In a welded tower, a level beam butts against the side of a leg just below the leg's top. Design a reinforcement for the outer face of that joint.

- Leg and beam are both 254 mm square hollow sections with 25.4 mm corner radii, and their outer faces are flush.
- The beam's centre line is 208 mm below the leg's top.
- The joint passes about 100 kN of shear, reversing as actuators shake the deck beside it.
- Nothing may stand above the leg's top, where a cap is welded.
- There are four such joints in the one machine built this year.

The leg's rounded corner leaves a groove at the joint, so the butt weld cannot run full and flush across the outer face. A flat plate over both members bridges it.

The plate is 305 × 190 mm, cut from 9.53 mm S355. It covers the leg's whole 254 mm width and laps 51 mm onto the beam. Its top is level with the leg's. The beam's upper edge is 81 mm lower, so 109 mm of the plate's height lies over the beam. If that strip took all the shear alone, it would see 100,000 / (109 × 9.53) = 96 MPa.

The welds are weaker than the plate. Fillets of 8 mm, with a 5.6 mm throat, run along the lower edge and up the end on the beam. The top edge is bevelled and welded flush to the leg's end. The upright edge on the leg overhangs the rounded corner and stays unwelded. On the beam the fillets hold over 51 mm below and 84 mm at the end, since the beam's top 25 mm curves away. Alone they would see 100,000 / (135 × 5.6) = 132 MPa, before any bending. They would bear that once, but the reversing load swings it through 264 MPa, and such fillets last two million swings only at about 80 MPa. So the plate relieves the butt weld but cannot replace it, and the butt weld must be sound on its own. The plate is painted with the tower.

CAD program (FreeCAD, mm):

```python
"""Leg cheek, drawn about its own centre: x runs along the beam, y up the leg, and the leg's top is at y = 95."""

import FreeCAD as App
import Part
from FreeCAD import Vector

T10 = 9.53
LEG_CHEEK = (305, 190)

thickness = T10
length, width = LEG_CHEEK

result = Part.makeBox(length, width, thickness, Vector(-length / 2, -width / 2, -thickness / 2))
Part.show(result)
```
